Please design the base column of a small table-mounted robot arm, 600 a year, for dry indoor use. Heights count from the table, x runs backward from the vertical shoulder axis.

- Table: four M10 bolts on a 120 mm square; two 6 mm pins at x −40, y ±67.
- Shoulder reducer: flange 115 across and 9 thick, seated at height 270 on an O-ring of 91 bore; twelve M4 on a 102 circle. Its 90 mm body and an 89 mm motor hang down to 177.
- The arm turns above 289. Its lug meets an M8 cap screw at x 65, head seated at 288.
- Connector plate: 90 wide, from height 12 to 250, at x 113; six M4 at y ±38.5, heights 24, 131 and 238. Its parts reach 78 mm inward, within y ±31.
- A 15 mm cable loop hangs to height 16.
- A 119 mm plate, 3 thick, closes the underside: four M4 on a 106 circle. One M4 earth screw, reached from below.

Loads: 98 N m about the axis, 110 N m tilting.

The column must hold a motor, a cable loop and a connector box in one stiff shell. I cast it in A356 in sand over one core. The room inside is 116 mm across above a 92 mm mouth, which a sand core allows and a drawn steel core doesn't.

The waist is about 113 mm across outside and 98 inside, so the 89 mm motor has 4.5 mm of air there. The rim grows to 146 mm to surround the 116 mm pocket for the reducer's flange and to give the stop screw its thread. Below the reducer the column's walls are mostly 7 to 9 mm; the box's side walls are 7, blended into the column with R8.

The foot is about 20 mm thick. Its bolt seats are spot-faced 22 mm across at 12.5 mm. The box's opening keeps a 12 mm rim for the plate's threads, which leaves 66 mm for the parts behind it. Seats, threads and the foot are milled; the rest is painted as cast.

CAD program (build123d, mm):

```python
"""Pedestal."""

import functools
import math
from collections import namedtuple
from build123d import *

DRAFT = math.tan(math.radians(2))
LEAD_IN = 0.5
FOOT, FOOT_T, FOOT_R, BOLT_SQUARE, BOLT_HOLE, BOLT_SEAT_Z = 150, 20, 15, 120, 12, 14.5
BOLT_SPOT, BOLT_SPOT_Z = 22, 12.5  # spot faces for M10 washers
FOOT_DOWEL = (-40, 67)
NOTCH_W, NOTCH_H, NOTCH_DEEP, NOTCH_RIB = 14, 5, 9, 4
RIM_R, RIM_Z, PEDESTAL_TOP, RIM_EDGE = 73, 270, 288, 1.5
COLUMN = [(66, 28), (62, 110), (57.5, 190), (56.3, 217), (59.5, 245), (65.5, 259), (71, 264.5), (RIM_R, RIM_Z)]  # radius, height
COLUMN_ROOM = [(46, -1), (46, 14), (58, 28), (54.5, 110), (50, 190), (49, 217), (49.5, 236), (42, 250), (42, 273), (55, 273), (55, 289)]
BOX_W, BOX_R, BOX_BACK, BOX_LOW, BOX_HIGH, BOX_RISE, BOX_WALL, BOX_FLANGE = 90, 10, 113, 12, 250, 8, 7, 13
BOX_MID, BOX_BLEND = (BOX_LOW + BOX_HIGH) / 2, 8
BOX_RIM = 12  # round the cored opening that the connector plate's parts pass
J1_SEAT, J1_POCKET = 270, 116
BOTTOM_RECESS = 120
BOTTOM_DEEP = 4
BOTTOM_PCD = 106
BASE_EARTH, EARTH_SPOT = (0, -39, 10), 10
J1_STOP_R = 65
STOP_THREAD = 12
Reducer = namedtuple("Reducer", "flange thick pcd screw body depth out bore shaft out_d out_pcd out_n in_d in_pcd seal out_seal")
R25 = Reducer(115, 9, 102, 4, 90, 27.5, 21, 29, 35, 76, 57, 12, 42, 35.5, 91, 67)
PITCH = {3: 0.5, 4: 0.7, 5: 0.8, 6: 1, 8: 1.25}
TAP_DRILL = {3: 2.5, 4: 3.3, 5: 4.2, 6: 5, 8: 6.8}
UP = (0, 0, 1)
DOWN = (0, 0, -1)
ON = (Align.CENTER, Align.CENTER, Align.MIN)
ROUND = "round"  # marks a square corner of a turned outline that a quarter circle cuts off, from the point before to the point after


def polar(r, angle):
    return r * math.cos(math.radians(angle)), r * math.sin(math.radians(angle))


def circle_of(pcd, count, z, start=0, x=0):
    return [(x + u, v, z) for u, v in (polar(pcd / 2, start + 360 * k / count) for k in range(count))]


def both_sides(xs, y, z):
    return [(x, side * y, z) for x in xs for side in (-1, 1)]


Holes = namedtuple("Holes", "name kind d depth way spots blind", defaults=[False])
PLATE_SCREWS = [(side * (BOX_W - BOX_FLANGE) / 2, z) for z in (BOX_LOW + 12, BOX_MID, BOX_HIGH - 12) for side in (-1, 1)]
PEDESTAL_HOLES = [
    Holes("table bolts", "drill", BOLT_HOLE, BOLT_SEAT_Z + 1, UP, both_sides((-BOLT_SQUARE / 2, BOLT_SQUARE / 2), BOLT_SQUARE / 2, 0)),
    Holes("table dowels", "ream", 6, FOOT_T + 1, UP, both_sides(FOOT_DOWEL[:1], FOOT_DOWEL[1], 0)),
    Holes("bottom plate", "tap", 4, 9, UP, circle_of(BOTTOM_PCD, 4, BOTTOM_DEEP, 45), True),
    Holes("earth", "tap", 4, 8.5, UP, [BASE_EARTH], True),
    Holes("reducer", "tap", 4, 9, DOWN, circle_of(R25.pcd, 12, J1_SEAT, 15), True),
    Holes("stop screw", "tap", 8, STOP_THREAD + 2, DOWN, [(J1_STOP_R, 0, PEDESTAL_TOP)], True),
    Holes("connector plate", "tap", 4, 8.5, (-1, 0, 0), [(BOX_BACK, y, z) for y, z in PLATE_SCREWS], True)]


def drilled_depth(h):
    """How deep the drill's full diameter goes under a blind thread or reamed seat."""
    return h.depth + {"tap": 2 * PITCH.get(h.d, 0), "ream": 1}.get(h.kind, 0)


def drill_size(h):
    return {"tap": TAP_DRILL.get(h.d), "ream": h.d - 0.2}.get(h.kind, h.d)


def bore(d, z0, z1, x=0, y=0, mode=Mode.SUBTRACT):
    with Locations((x, y, min(z0, z1))):
        Cylinder(d / 2, abs(z1 - z0), align=ON, mode=mode)


def turned(points, x=0, y=0, mode=Mode.ADD):
    """Revolves an outline of (radius, height) about the upright axis at x, y."""
    with BuildSketch(Plane(origin=(x, y, 0), x_dir=(1, 0, 0), z_dir=(0, -1, 0))) as half:
        with BuildLine():
            for a, b, c in zip(points, points[1:] + points[:1], points[2:] + points[:2]):
                if ROUND in b:
                    TangentArc(a, c, tangent=Vector(b[:2]) - Vector(a))
                elif ROUND not in a and a != b:
                    Line(a, b)
        make_face()
    revolve(half.sketch, Axis((x, y, 0), UP), mode=mode)


def seat(d, mouth, floor, x=0):
    """A bore with a lead-in at its mouth."""
    way = math.copysign(1, floor - mouth)
    turned([(0, mouth), (d / 2 + LEAD_IN, mouth), (d / 2, mouth + way * LEAD_IN), (d / 2, floor), (0, floor)], x, mode=Mode.SUBTRACT)


def drill(groups):
    for h in groups:
        deep, core, r = drilled_depth(h), drill_size(h) / 2, h.d / 2
        mouth = [(h.d, 0), (r, r)] if h.kind == "sink" else [(r, 0)]
        step = [(core, h.depth), (core, deep)] if deep > h.depth else []
        end = step + [(0, deep + core * math.tan(math.radians(20)))] if h.blind else [(0, h.depth)]
        with BuildPart(mode=Mode.PRIVATE) as tool:
            turned([(0, 0), *mouth, (r, h.depth), *end])
        with Locations(*[Plane(spot, z_dir=h.way) for spot in h.spots]):
            add(tool.part, mode=Mode.SUBTRACT)


def box_section(x, inset, r):
    """The rear box across x; top and bottom are ridged for draft."""
    w, low, high = BOX_W / 2 - inset, BOX_LOW + inset, BOX_HIGH - inset + BOX_RISE * max(BOX_BACK - x, 0) / BOX_W
    with BuildSketch(Plane.YZ.offset(x)) as section:
        Polygon((w, low), (w, high), (0, high + w * DRAFT), (-w, high), (-w, low), (0, low - w * DRAFT), align=None)
        fillet([v for v in section.vertices() if abs(v.X) > 1], r)
    return section.sketch.face()


def foot_plan(z):
    half, ridge = FOOT / 2 - 0.3, FOOT / 2 + 1.2  # drafted from the parting
    with BuildSketch(Plane.XY.offset(z)) as plan:
        Polygon((half, -half), (ridge, 0), (half, half), (-half, half), (-ridge, 0), (-half, -half), align=None)
        fillet([v for v in plan.vertices() if abs(v.Y) > 1], FOOT_R)
    return plan.sketch


@functools.cache
def pedestal_skin():
    with BuildPart(mode=Mode.PRIVATE) as foot:
        extrude(foot_plan(0), FOOT_T + 2)
        with BuildSketch(Plane.YZ):
            Polygon((-FOOT, 0), (FOOT, 0), (FOOT, FOOT_T - 1.8), (0, FOOT_T + 1.2), (-FOOT, FOOT_T - 1.8), align=None)
        extrude(amount=FOOT, both=True, mode=Mode.INTERSECT)
        with BuildSketch(Plane.XZ):  # blend into the foot
            with BuildLine():
                RadiusArc((RIM_R, FOOT_T - 1), (COLUMN[0][0] - 0.3, COLUMN[0][1]), 9)
                Polyline((COLUMN[0][0] - 0.3, COLUMN[0][1]), (0, COLUMN[0][1]), (0, FOOT_T - 1), (RIM_R, FOOT_T - 1))
            make_face()
        revolve(axis=Axis.Z)
        for sx in (-1, 1):  # bolt seats, open at the corners
            for sy in (-1, 1):
                near, far = BOLT_SQUARE / 2 - FOOT_R + 1, FOOT / 2 + 5
                with BuildSketch(Plane((0, sy * BOLT_SQUARE / 2, BOLT_SEAT_Z), (1, 0, 0), (0, sy * 0.02, 1))) as corner:
                    with BuildLine():
                        Polyline(*[(sx * x, sy * (y - BOLT_SQUARE / 2)) for x, y in ((near, near), (far, near), (far, far), (near - 1, far))], close=True)
                    make_face()
                    fillet(corner.vertices().sort_by_distance((0, -sy * FOOT, 0))[0], FOOT_R - 1)
                extrude(amount=FOOT_T, dir=UP, mode=Mode.SUBTRACT)
    with BuildPart() as skin:
        with BuildSketch(Plane.XZ):
            with BuildLine():
                Polyline(COLUMN[-1], (RIM_R, PEDESTAL_TOP), (0, PEDESTAL_TOP), (0, 1), (COLUMN[0][0] + 1.2, 1))
                Spline((COLUMN[0][0] + 1.2, 1), *COLUMN, tangents=[(-0.04, 1), (0, 1)])
            make_face()
        revolve(axis=Axis.Z)
        loft([box_section(20, 0, BOX_R), box_section(BOX_BACK, 0, BOX_R)])
        fillet([e for e in skin.edges(Select.NEW) if e.center().X < RIM_R], BOX_BLEND)
        add(foot.part)
    return skin.part


@functools.cache
def pedestal_room():
    with BuildPart() as room:
        turned([(0, COLUMN_ROOM[0][1]), *COLUMN_ROOM, (0, COLUMN_ROOM[-1][1])])
        with Locations((BOX_BACK / 2 - 4, 0, BOX_MID)):
            Box(BOX_BACK - 16, BOX_W - 2 * BOX_WALL, BOX_HIGH - BOX_LOW - 2 * BOX_WALL)
        fillet([e for e in room.edges().filter_by(GeomType.LINE) if e.center().X > 60], 4)
        extrude(box_section(BOX_BACK + 1, BOX_RIM, 6), 16, dir=(-1, 0, 0))
        x, y, z = BASE_EARTH
        with BuildSketch(Plane.XY.offset(z + 1)):  # lug with a pad for the earth screw
            SlotCenterPoint((x, y - 14), (x, y), 14)
        extrude(amount=12, mode=Mode.SUBTRACT)
        bore(EARTH_SPOT - 1, z - 1.5, z + 1, x, y)
    return room.part


with BuildPart() as part:
    add(pedestal_skin())
    add(pedestal_room(), mode=Mode.SUBTRACT)
    seat(J1_POCKET, PEDESTAL_TOP, J1_SEAT)
    seat(R25.body, J1_SEAT, J1_SEAT - R25.depth)
    turned([(RIM_R - RIM_EDGE, PEDESTAL_TOP), (RIM_R + 1, PEDESTAL_TOP - RIM_EDGE - 1), (RIM_R + 1, PEDESTAL_TOP)], mode=Mode.SUBTRACT)
    bore(BOTTOM_RECESS, 0, BOTTOM_DEEP)
    bore(EARTH_SPOT, 0, BASE_EARTH[2], *BASE_EARTH[:2])
    for x, y, _ in PEDESTAL_HOLES[0].spots:
        bore(BOLT_SPOT, BOLT_SPOT_Z, FOOT_T, x, y)
    with BuildSketch():  # notches along the lower edges
        with PolarLocations(FOOT / 2, 4):
            with GridLocations(0, NOTCH_W + NOTCH_RIB, 1, 2):
                RectangleRounded(2 * NOTCH_DEEP, NOTCH_W, 4)
        with Locations((-FOOT / 2, 0)):  # the front one has no rib
            RectangleRounded(2 * NOTCH_DEEP, 2 * NOTCH_W + NOTCH_RIB, 4)
    extrude(amount=NOTCH_H, mode=Mode.SUBTRACT)
    drill(PEDESTAL_HOLES)

result = part.part
```
